Either a handle or a solenoid turns this shaft by 23° to close a transfer switch, with up to 8 N m. Along its axis from the handle's end, an 8 mm square socket needs 13 mm standing clear of the cover; bushes of 10 mm bore lie at 25.1 to 28.5 and 113.5 to 116.9; the solenoid's lever is centred at 71, on a 4 mm cross pin that stands vertical at rest; and a drive lever 3 mm thick begins at 117. That lever has a round 10 mm hole with two flats 7 mm apart, parallel to its length, and at rest it points toward the panel and 60.6° below the horizontal. The shaft must keep its place endways in the second bush. Yearly need: 10,000, for 6,000 operations in a dry cabinet.

One straight bar can do every job if nothing on it is larger than the bushes' bore, so it slides in from one end. It is C45, turned at both ends, milled, cross-drilled, quenched and tempered, then ground to 9.9 mm and zinc plated.

Four flats, 14 mm long, form the handle's square; its corners stay round because 8 mm square is wider than the bar across them. At the other end two flats, 7 mm apart, drive the lever. They are 2.8 mm long under a 3 mm lever, so a screw and washer in the M4 end thread clamp the lever against their shoulders. A groove at 112.25 takes a clip, which with the lever holds the shaft endways on the second bush.

The flatted end is weakest. Taken as a 7 mm round with a 4 mm hole, it sees 133 MPa in shear at 8 N m, which tempered C45 carries. The cross hole's section sees about 64 MPa.

The model, in build123d:

```python
"""Manual shaft. Along z from the square for the handle to the flats for the drive lever; x points to the panel, y up.
CHEEK_RIGHT, CRANK_X, COIL_X and MANUAL_END count from the cover's outer face, 13 from the handle's end."""

from build123d import *

SHEET = 2.5
CHEEK_RIGHT = 103
INNER_RIGHT = CHEEK_RIGHT - SHEET
LINK_THICK = 3
CRANK_X = 105.5
MANUAL_END = -13
JOURNAL, JOURNAL_PLAY = 10, 0.1  # a bush closes by 0.04 when it is pressed in, and zinc takes 0.01
HANDLE_SQUARE, HANDLE_SEAT, LEVER_FLATS, LEVER_THREAD = 8, 14, 7, 9
LEVER_REST = -60.6
COIL_X = 58
CROSS_PIN = 4
ORIGIN = (0, 0)


def outline(*corners):
    """A polygon; a third number rounds that corner."""
    points = [c[:2] for c in corners]
    if sum(a[0] * b[1] - a[1] * b[0] for a, b in zip(points, points[1:] + points[:1])) < 0:
        points.reverse()
    with BuildSketch() as s:
        Polygon(*points, align=None)
        for a, b, radius in (c for c in corners if len(c) == 3):
            fillet(s.vertices().sort_by_distance((a, b, 0))[0], radius)
    return s.sketch


def oblong(a0, a1, b0, b1, radius=0, grow=0):
    wide, high = abs(a1 - a0) + 2 * grow, abs(b1 - b0) + 2 * grow
    with BuildSketch() as s, Locations(((a0 + a1) / 2, (b0 + b1) / 2)):
        RectangleRounded(wide, high, radius) if radius else Rectangle(wide, high)
    return s.sketch


def discs(diameter, *centres):
    with BuildSketch() as s, Locations(*(centres or [ORIGIN])):
        Circle(diameter / 2)
    return s.sketch


def prism(plane, sketch, start, end, taper, mode, blend=0):
    """Extrudes a sketch between two levels; with a taper it narrows from the start, and a blend rounds the edges of its end."""
    base, way = plane.offset(start), plane.z_dir * (1 if end > start else -1)
    solids = []
    for face in sketch.faces():
        solid = extrude(face.moved(base.location), abs(end - start), dir=way, mode=Mode.PRIVATE).solid()
        if taper:
            walls = [f for f in solid.faces() if abs(f.normal_at().dot(way)) < 0.5]
            solid = solid.draft(walls, Plane(base.origin, z_dir=way), taper)
        if blend:
            solid = solid.fillet(blend, solid.faces().sort_by(Axis(base.origin, way))[-1].edges())
        solids.append(solid)
    add(solids, mode=mode)


ADD = Mode.ADD
CUT = Mode.SUBTRACT


def extrude_y(sketch, y0, y1, mode=ADD, taper=0, blend=0):
    """The sketch is in (x, z)."""
    prism(Plane.XZ, sketch, -y0, -y1, taper, mode, blend)


def extrude_z(sketch, w0, w1, mode=ADD, taper=0, blend=0):
    """The sketch is in (x, y)."""
    prism(Plane.XY, sketch, w0, w1, taper, mode, blend)


def revolve_z(*profile, mode=ADD):
    """The profile is in (radius, height)."""
    revolve(outline(*profile).moved(Plane.XZ.location).faces(), Axis.Z, mode=mode)


def clip_groove(diameter, at):
    """The groove for a DIN 6799 clip, as part of a pin's profile."""
    root, wide = CLIP_GROOVES[round(diameter)]
    return [(diameter / 2, at), (root / 2, at), (root / 2, at + wide), (diameter / 2, at + wide)]


CLIP_GROOVES = {3: (2.3, 0.65), 4: (3.2, 0.65), 5: (4, 0.75), 10: (8, 1.05)}  # root and width, by shaft
CRANK_FACE = CRANK_X - LINK_THICK / 2
CRANK_BACK = CRANK_FACE + LINK_THICK
MANUAL_LONG, MANUAL_GROOVE = CRANK_BACK - 0.2 - MANUAL_END, INNER_RIGHT - 1.25 - MANUAL_END  # clip and drive lever locate it on the second bush

radius, end, floor = (JOURNAL - JOURNAL_PLAY) / 2, MANUAL_LONG, MANUAL_LONG - LEVER_THREAD
with BuildPart() as p:
    revolve_z((0, 0), (radius - 1.2, 0), (radius, 1.2), *clip_groove(2 * radius, MANUAL_GROOVE), (radius, end - 0.3), (radius - 0.3, end), (2, end), (2, floor), (1.65, floor), (1.65, floor - 3), (0, floor - 4))
    for turn in range(0, 360, 90):
        extrude_z(oblong(HANDLE_SQUARE / 2, 6, -5, 5).rotate(Axis.Z, turn), 0, HANDLE_SEAT, CUT)
    for turn in (90, 270):
        extrude_z(oblong(LEVER_FLATS / 2, 6, -5, 5).rotate(Axis.Z, turn + LEVER_REST), CRANK_FACE - MANUAL_END, end, CUT)
    extrude_y(discs(CROSS_PIN, (0, COIL_X - MANUAL_END)), -JOURNAL, JOURNAL, CUT)

result = p.part
```
